Two L-shaped legs on the long side of a welding table must be tied together low down so that they can't spread. Each table has two of these ties, and two short braces complete the ring.

Take the middle between the legs, on the line of their bolt holes, as datum. The legs offer inner faces in one plane, with 7 mm holes for M6 screws 392 mm to either side. Each leg's other wing closes the space at 412 mm, with a 2 mm bend radius in the corner. Each short brace has a level flange with its top 13 mm above the datum; it begins 8 mm in from the bolting plane and spans 387 to 412 mm from the middle. Your part should lie on both flanges and join them.

Dragging the loaded table makes a leg pull or push with about 460 N. The nuts go inside and need room for a spanner. We'll want 6,000 a year.

The tie has to meet an upright face at the legs and a level one at the short braces, and an angle offers both. Stock 25 x 25 x 3 mm angle does it without a die or a bend: it is sawn, then drilled in a jig.

The upright flange bolts to the legs. The level one overlaps each short brace by 17 mm, enough for a weld, and S235 welds readily. The holes are 7 mm, 16 mm below the heel. That puts the level flange's underside 13 mm above them, on the short braces, and leaves 7 mm above an M6 nut's corners.

At 818 mm long, it ends 3 mm short of each leg's other wing and so clears the 2 mm bend radius; a full 824 mm would foul it. The pull is small: 460 N over 120 mm² beside a hole is 4 MPa. The welded ring is powder coated.

CAD program (build123d, mm):

```python
"""Long brace, drawn lying on its bolted face: in place, Y points down and Z inward from the legs.
The origin is the middle of the heel, 16 mm above the brief's datum."""

from build123d import *

STAND_L = 828
LEG_T = 2
SCREW_HOLE = 7
SCREW_IN = 22
BRACE_W, BRACE_T, BRACE_HOLE_DROP = 25, 3, 16
INSIDE_L = STAND_L - 2 * LEG_T
BRACE_LONG = INSIDE_L - 2 * BRACE_T
length = BRACE_LONG
hole_span = STAND_L - 2 * SCREW_IN
hole_height = BRACE_HOLE_DROP

with BuildPart() as angle:
    with BuildSketch(Plane.YZ):
        Rectangle(BRACE_W, BRACE_T, align=Align.MIN)
        Rectangle(BRACE_T, BRACE_W, align=Align.MIN)
    extrude(amount=length / 2, both=True)
    with Locations((0, hole_height, BRACE_T)), GridLocations(hole_span, 0, 2, 1):
        Hole(SCREW_HOLE / 2)

result = angle.part
```
